Window corners collect dirt that a flat pad misses. This part scrubs it off at 200 rpm, and the user changes it by hand when it is worn. Heights are from the glass, with the scrubber lifted.

- Carrier: a tube with its foot at 7 mm, 16.4 mm inside and 19.7 outside. Across its foot run two keyways, 4 wide and 2 high. At 90° to them are two windows, 3 wide and 1.2 high, centred at 8.8 mm.
- Drive sleeve inside the carrier: its end is at 10.5 mm.
- Probe in the middle: Ø13, standing still, passes right through.
- Housing around: at least 26.7 mm inside, lower rim at 3 mm.
- Motion: the carrier lowers the part by 4 mm onto the glass, where it should press with about 2 N and not scratch.
- Drive: 27 N mm, 90 at most. Lowered, it turns anticlockwise, seen from above toward the glass; turning back lifts the carrier.
- Wet, with cleaner.
- Yearly need: 400,000.

Pressing softly without a spring calls for an elastic part, so the whole ring is moulded in TPE of 65 Shore A. Six fins do the scrubbing. They are 1 mm thick and 2.6 high and start at 3 mm, so a stroke of 4 bends them by 1. Each is raked by 12 degrees about the axis, which makes it fold over and trail instead of standing on its edge. I estimate 2 N for all six, to be tested.

The fins hang from a rim of 25.4 mm, 1.4 thick, which clears the housing. The bore of 13.8 leaves 0.4 round the probe.

Above the rim a Ø16.3 spigot enters the carrier and ends 0.6 below the sleeve. Two keys, 3.9 wide, take the torque. Two nubs stand 0.5 proud and snap into the windows; they are ramped both ways, so the ring also pulls off. Lowered, its rim stands below the housing, where fingers can grip it. The nubs and raked fins strip out of the mould without slides.

The part in FreeCAD (millimetres):

```python
"""Scrubber ring. TPE of 65 Shore A. Its fins trail, and are its spring: bent by 1 they press with about 2 N. Lowered, its rim stands out of the housing to be pulled off."""

import FreeCAD as App
import Part
from FreeCAD import Vector
from math import cos, radians, sin

POD_Z = 3
PROBE_D = 13
SLEEVE_Z = 10.5
CAM_D = 20
CAM_BORE = 16.4
CAM_Z = 7
CAM_KEY = 4
CAM_WINDOW = (3, 1.2, 8.8)  # width, height and level of the two windows that hold the ring
SCRUB_D, SCRUB_FINS, FIN_H, FIN_SWEEP, FIN_RAKE = 25.4, 6, 2.6, 14, 12
AXIS = Vector(0, 0, 1)


def polar(r, angle):
    return Vector(r * cos(radians(angle)), r * sin(radians(angle)), 0)


def blades(count, r0, r1, sweep, thick):
    """Curved blades that run from radius r0 to r1 and sweep through an angle."""
    start, mid, end = polar(r0, 0), polar((r0 + r1) / 2, 0.55 * sweep), polar(r1, sweep)
    centre = Part.Arc(start, mid, end).toShape().Curve.Center

    def side(point, distance):
        return point + (point - centre).normalize() * distance

    def tip(point, distance):
        return point + AXIS.cross(point - centre).normalize() * distance

    t = thick / 2
    outline = Part.Wire([
        Part.Arc(side(start, t), side(mid, t), side(end, t)).toShape(),
        Part.Arc(side(end, t), tip(end, t), side(end, -t)).toShape(),
        Part.Arc(side(end, -t), side(mid, -t), side(start, -t)).toShape(),
        Part.Arc(side(start, -t), tip(start, -t), side(start, t)).toShape(),
    ])
    return [outline.rotated(Vector(0, 0, 0), AXIS, i * 360 / count) for i in range(count)]


def post(z0, z1, d):
    return Part.makeCylinder(d / 2, z1 - z0, Vector(0, 0, z0))


bore, spigot, (width, height, level) = PROBE_D + 0.8, CAM_BORE / 2 - 0.05, CAM_WINDOW
fins = blades(SCRUB_FINS, bore / 2 + 0.8, SCRUB_D / 2 - 0.8, FIN_SWEEP, 1)

ring = post(POD_Z + FIN_H, CAM_Z, SCRUB_D)
for fin in fins:
    low = fin.rotated(Vector(0, 0, 0), AXIS, -FIN_RAKE).translated(Vector(0, 0, POD_Z))
    high = fin.translated(Vector(0, 0, POD_Z + FIN_H))
    ring = ring.fuse(Part.makeLoft([low, high], True, True))
ring = ring.fuse(post(CAM_Z, SLEEVE_Z - 0.6, 2 * spigot))

key_w, key_l = CAM_KEY - 0.1, CAM_D - 0.6
ring = ring.fuse(Part.makeBox(key_w, key_l, 1.8, Vector(-key_w / 2, -key_l / 2, CAM_Z)))

# ramped both ways, they snap into the carrier's windows
points = [Vector(s * r, 0.1 - width / 2, level + s * z) for s in (1, -1) for r, z in ((spigot, 0.05 - height / 2), (spigot + 0.5, -0.1), (spigot + 0.5, 0.1), (spigot, height / 2 - 0.05))]
nubs = Part.Face(Part.makePolygon(points + points[:1])).extrude(Vector(0, width - 0.2, 0))
ring = ring.fuse(nubs)

ring = ring.cut(post(POD_Z, SLEEVE_Z, bore))

result = ring.removeSplitter()
Part.show(result)
```
